A caulking gun feeds its smooth 7 mm steel rod with two identical plates stacked on it, which must grip when tipped and slide when square. From the rod's axis, a 5 mm cross pin lifts them from behind at 16.2 to 16.8 mm, inside a fork 12.4 mm wide whose end wall is at 19.5 mm. They tip about a seat edge 3 mm beyond the axis on the far side from the pin. Each plate carries up to 980 N. The grip must hold on an oily rod with a friction coefficient of 0.10, and tipping should cost less than 1 mm of the pin's travel. An 11 mm return spring presses on the front of the stack. The chamber leaves a radius of 21 mm. With two per gun, 200,000 are needed each year.

Thickness decides whether the plate locks. At 2.5 mm, with a hole of 7.1 mm, it tips 2.18° before its two edges bite, and these are then 2.77 mm apart. It needs a friction of 2.77 / (2 × 16.2) = 0.085, below the 0.10 available. The pin loses (3 + 16.8) × tan 2.18° = 0.75 mm.

I blank it from C45 strip, pierce the hole small and drill it out, then harden the plate and hone the hole. Drilling removes the break-out of the punch, so both edges are sharp and a full thickness apart.

The body is 26 mm wide, leaving 18.9 mm of metal beside the hole. Bending there is about 980 × 16.8 / (18.9 × 2.5² / 6) = 840 MPa, which calls for the hardening. A 12 mm tongue fits the fork with 0.4 mm to spare and ends at 18.8 mm, beyond the pin's axis and clear of the end wall. The outer corners are rounded.

The model, in CadQuery:

```python
"""Drive plate."""

import cadquery as cq

PLATE_T, PLATE_R, PLATE_HOLE, PLATE_SHOULDER, TONGUE_W, TONGUE_X = 2.5, 13, 7.1, 10, 12, 18.8
PLATE_SIDE = [(-PLATE_R, PLATE_R, 8), (PLATE_SHOULDER, PLATE_R, 2.5), (PLATE_SHOULDER, TONGUE_W / 2, 2), (TONGUE_X, TONGUE_W / 2, 2)]
PLATE_OUTLINE = [(x, -y, r) for x, y, r in PLATE_SIDE] + PLATE_SIDE[::-1]

plate = cq.Workplane("XY").polyline([p[:2] for p in PLATE_OUTLINE]).close().extrude(PLATE_T)
for x, y, r in PLATE_OUTLINE:
    plate = plate.edges(cq.selectors.NearestToPointSelector((x, y, PLATE_T / 2))).fillet(r)

plate = plate.faces(">Z").workplane(origin=(0, 0, 0)).hole(PLATE_HOLE)

result = plate
```
